The nose wheel of a pool cleaner sits in a fork that must swing through 25°, moved by nothing but the wheel's own rolling drag. This pin is the fork's pivot and carries its load.

Datum: the swivel's axis, z up from the floor (mm).

- Tray: a blind socket, closed at z 85.5, Ø4.1 there and widening to about Ø4.9 at its mouth, z 41.7. The closed end takes the thrust.
- Fork: a plastic boss from z 27 to 40, to be moulded round the pin's foot. A separate stop keeps the fork from dropping out.
- Load: 61 N upward from the wheel, 14.6 beside the axis, as the full cleaner is set down on the deck.
- Turning moment available: 0.62 N mm per newton on the wheel, at a friction of 0.2. Pin friction must stay below it.
- Chlorinated water, no grease.
- Yearly need: 30,000.

Low friction decides the shape. The pin stands on its end in the socket, and a 1.2 mm chamfer cuts that end down to a Ø1.6 flat, so the thrust rubs at a small radius. The sideways load adds more, spread over about 43 mm of height. Together, per newton on the wheel: 0.2 × (0.53 + 2 × 2 × 14.6/43) = 0.38 N mm, against the 0.62 available.

Ø4 is enough for strength: 61 × 14.6 = 891 N mm on 6.3 mm³ is 141 MPa, well within drawn stainless 316, which also stands the chlorine.

The pin is 56 long. 10.5 sits in the fork, with 2.5 of plastic under its foot. The load pushes it into the boss, so the foot needs no knurl or groove. Both ends have the same chamfer, so it cannot be loaded into the mould the wrong way round.

It is straightened, cut and pointed from wire, with no turning.

The model, in build123d:

```python
"""Swivel pin. The fork is moulded round its foot. The nose stands on its point, so that it turns lightly.
Here z counts up from the pin's foot, which is 29.5 above the floor."""

from build123d import *

WALL = 2.5
SWIVEL_PIN = 4
SWIVEL_FOOT = 29.5
SOCKET_TOP = 88
SWIVEL_PIN_L, SWIVEL_POINT = SOCKET_TOP - WALL - SWIVEL_FOOT, 1.2
d = SWIVEL_PIN
length = SWIVEL_PIN_L
point = SWIVEL_POINT

with BuildPart() as pin:
    Cylinder(d / 2, length, align=(Align.CENTER, Align.CENTER, Align.MIN))
    chamfer(pin.edges().filter_by(GeomType.CIRCLE), point)

result = pin.part
```
